- Supports a 4 mm rubber pad, 250 × 120, that presses plastic parts in a clamp. The worn pad should come off together with this piece.
- Behind it: a steel web 5 thick, flat over 250 × 120 between two bends.
- Datum: the centre of that flat. The web has four M5 threads on a 210 × 60 rectangle, and the pad has 12 mm holes over them for the screw heads.
- At the datum is an open recess 22 across, with a screw head 1.7 below the web's face. At 55 to each side are 14 mm recesses, with heads 0.5 below.
- A key for M8 socket screws must pass at the corners of a 46.5 square, where web and pad have 16 mm holes.
- In front: a 10 mm liner, screwed to the flange at one long edge. It starts 1 mm from the pad's face and overlaps that edge of pad and plate by 5.
- Load: 1,960 N pressed toward the web.
- Dry air, 20 a year.

The web takes the force, so this plate only bridges its recesses and gives the rubber a flat, removable base. Aluminium 5 mm thick is ample across a 22 mm opening and needs no plating. The outline and all holes are laser cut, then the edges are tumbled.

It fills the flat, 250 × 120, with 1 mm corner radii, so the pad is supported to its edge and the plate keeps off the bends. Four holes of 5.5 take M5 × 10 button screws: 5 mm passes through the plate and 5 engages the web, so no tip stands out behind. Four 16 mm openings let the key through without taking the jaw off. There is no opening over the three recesses; their screws are reached by removing the liner, then the plate.

The model, in build123d:

```python
"""Backing plate."""

from build123d import *

M5_CLEAR = 5.5
CYL_SCREWS = 46.5  # square of the four M8 fixings
TRAY_LENGTH = 250
KEY_HOLE = 16  # a key reaches the M8 socket screws through these
JAW_SCREWS = (210, 60)
JAW_HIGH = 120
JAW_CORNER = 1
BACKING = 5
thickness = BACKING
screw_hole = M5_CLEAR

with BuildPart() as sheet:
    with BuildSketch():
        RectangleRounded(TRAY_LENGTH, JAW_HIGH, JAW_CORNER)
        with GridLocations(CYL_SCREWS, CYL_SCREWS, 2, 2):
            Circle(KEY_HOLE / 2, mode=Mode.SUBTRACT)
        with GridLocations(*JAW_SCREWS, 2, 2):
            Circle(screw_hole / 2, mode=Mode.SUBTRACT)
    extrude(amount=thickness)

result = sheet.part
```
